A return filter drops into the top of a hydraulic oil tank, and the joint under its head needs a seal.

Measured from the filter's axis:
- The flange on the tank and the filter's head have the same outline: 86 mm across the round middle, with two ears of 12 mm radius, centred 50 mm each side.
- The flange's bore is 67 mm; the filter's body is 66.
- One M6 bolt passes through each ear.

Mineral hydraulic oil splashes on the joint, and stands against it when the machine works on a steep bank. The tank is vented, so the pressure is only the head of oil. Dust must stay out. Faces are as cut and painted, not machined. The joint is opened at each filter change. 60 a year.

Mineral oil rules out natural rubber, so the sheet is NBR. Two bolts 100 mm apart can't press hard on the middle of the joint. A soft, fairly thick gasket suits that, and also fills the unevenness of painted faces. I take 2 mm, to be tightened by about a fifth to 1.6 mm.

The outline follows the flange, so the gasket is easy to place by eye and the ears don't tip when the bolts are tightened. With the 67 mm bore, the ring round the oil is 9.5 mm wide. Holes of 6.6 mm let the bolts through without dragging the rubber.

For 60 pieces a year it is cut from sheet by laser; a cutting die wouldn't pay.

CAD program (build123d, mm):

```python
"""Filter gasket."""

import math
from build123d import *

def polar(centre, radius, angle):
    return centre[0] + radius * math.cos(math.radians(angle)), centre[1] + radius * math.sin(math.radians(angle))


def ring(radius, count, first=0, centre=(0, 0)):
    return [polar(centre, radius, first + k * 360 / count) for k in range(count)]


def heading(a, b):
    return math.degrees(math.atan2(b[1] - a[1], b[0] - a[0]))


CLEAR = {3: 3.4, 4: 4.5, 5: 5.5, 6: 6.6, 8: 9, 10: 11, 12: 13.5, 16: 17}
FILTER_BORE = 67
GASKET_T = 2


def rounded(corners):
    """The closed line through (point, radius) corners."""
    edges, ends = [], []
    for k, (point, radius) in enumerate(corners):
        back, on = (corners[k - 1][0] - point).normalized(), (corners[(k + 1) % len(corners)][0] - point).normalized()
        half = math.acos(back.dot(on)) / 2
        reach = radius / math.tan(half) if radius else 0
        ends.append((point + back * reach, point + (back + on).normalized() * (radius / math.sin(half) - radius) if radius else None, point + on * reach))
    for k, (start, middle, end) in enumerate(ends):
        if (start - ends[k - 1][2]).length > 1e-6:
            edges.append(Edge.make_line(ends[k - 1][2], start))
        if middle is not None:
            edges.append(Edge.make_three_point_arc(start, middle, end))
    return Wire(edges)


def outline(points):
    """A face for a sketch, through (u, v) or (u, v, radius) corners."""
    return Face(rounded([(Vector(*p[:2]), p[2] if len(p) > 2 else 0) for p in points]))


def belt_line(wheels, grow=0):
    """The arcs and straights round (u, v, radius) wheels, taken anticlockwise."""
    wheels = [(u, v, r + grow) for u, v, r in wheels]
    leaves = [heading(a, b) - math.degrees(math.acos((a[2] - b[2]) / math.dist(a[:2], b[:2]))) for a, b in zip(wheels, wheels[1:] + wheels[:1])]
    edges = []
    for k, wheel in enumerate(wheels):
        ahead, start = wheels[(k + 1) % len(wheels)], leaves[k - 1]
        wrap = (leaves[k] - start) % 360
        edges.append(Edge.make_three_point_arc(*(polar(wheel, wheel[2], start + wrap * part) for part in (0, 0.5, 1))))
        edges.append(Edge.make_line(polar(wheel, wheel[2], leaves[k]), polar(ahead, ahead[2], leaves[k])))
    return edges


def wrapped(wheels, grow=0):
    return Face(Wire(belt_line(wheels, grow)))


def holes(points, diameter):
    """Cuts round holes out of the open sketch."""
    with Locations(*[p[:2] for p in points]):
        Circle(diameter / 2, mode=Mode.SUBTRACT)


def flat_plate(points, thickness, *hole_groups):
    """A flat piece about its middle plane, with groups of (places, diameter) holes."""
    with BuildPart() as plate:
        with BuildSketch():
            add(points if isinstance(points, Face) else outline(points))
            for places, diameter in hole_groups:
                holes(places, diameter)
        extrude(amount=thickness / 2, both=True)
    return plate.part


def filter_face():
    return wrapped([(0, -50, 12), (0.1, 0, 43), (0, 50, 12), (-0.1, 0, 43)])


result = flat_plate(filter_face(), GASKET_T, ([(0, 0)], FILTER_BORE), (ring(50, 2, 90), CLEAR[6]))
```
